A robot's leg is a parallelogram, and this link joins the crank at the hip to the lever at the knee. Its pivots are 210 mm apart. Take the crank pivot as datum and the line between pivots as zero height.

Each end turns on a 10 mm sleeve in two flanged plain bushes, 12 mm outside, with flanges 18 mm across and 1 mm thick. The flat faces on either side are 10.2 mm apart. The link pulls with up to 1,500 N and pushes with up to 740 N, rocking through 56 degrees.

Above it, a boss of the housing dips to 1 mm below zero at 116 to 124 mm from the datum, and the housing's wall comes down to 0.2 mm above zero at 162 mm, where it ends. As the leg stretches, that end moves out to 172 mm, 1.6 mm above zero. Below it, a spring tube reaches up to 9.5 mm under zero at 20 mm, falling evenly to 18 mm under at 90 mm. The knee's hub reaches up to 13.7 mm under zero at 184 mm. The spring's eye, 16 mm across, sits on the crank 18.4 mm from the datum. Use is indoors; 400 a year.

A straight bar between the pivots would hit the boss above, so the link has to dip. I mill it from 6061-T6 plate, which gives the arched outline without a tool, and ream both eyes in one set-up so that their spacing and direction agree.

The bar is 12 mm high and 8 mm thick. It drops 8 mm by 90 mm from the crank and stays there until 165 mm. Its top is then 2 mm below the line, 1 mm clear of the boss, and the gentle ramp also clears the spring. Staying down until 165 mm takes it 2 mm under the end of the wall. The slow rise from there keeps that gap out to 172 mm, where the top is still 0.7 mm below the line, and keeps the bar over 2 mm off the knee's hub.

The dip costs bending: 1,500 N x 8 mm over 192 mm³ is 62 MPa, plus 16 MPa of pull. That is less than a third of what the alloy yields at.

With two 1 mm flanges, the 8 mm thickness leaves 0.2 mm of side play. The eyes are 19 mm across, so they back the whole flange and leave 3.5 mm of wall round each bush. The one at the crank is 0.9 mm clear of the spring's eye.

The model, in CadQuery:

```python
"""Rod."""

import cadquery as cq

LINK = 210
POCKET_R = 3.5
ROD_T, ROD_W, ROD_EYE_R, ROD_ARCH, ROD_RAMPS = 8, 12, 9.5, 8, (90, 45)
BUSH_D = 12

line = [(0, 0), (ROD_RAMPS[0], -ROD_ARCH), (LINK - ROD_RAMPS[1], -ROD_ARCH), (LINK, 0)]
eyes = [line[0], line[-1]]

bar = (
    cq.Workplane("XY", origin=(0, 0, -ROD_T / 2))
    .polyline([(x, y - ROD_W / 2) for x, y in line] + [(x, y + ROD_W / 2) for x, y in line[::-1]])
    .close()
    .extrude(ROD_T)
    .pushPoints(eyes)
    .circle(ROD_EYE_R)
    .extrude(ROD_T)
)

# The cutter's radius in the inside corners, where the bar meets the eyes
rod = (
    bar.edges("|Z")
    .filter(lambda e: 0 < e.Center().x < 2 * ROD_EYE_R or LINK - 2 * ROD_EYE_R < e.Center().x < LINK)
    .fillet(POCKET_R)
)

result = (
    rod.faces(">Z")
    .workplane(origin=(0, 0, 0))
    .pushPoints(eyes)
    .cskHole(BUSH_D, BUSH_D + 2 * 0.3, 90)
)
```
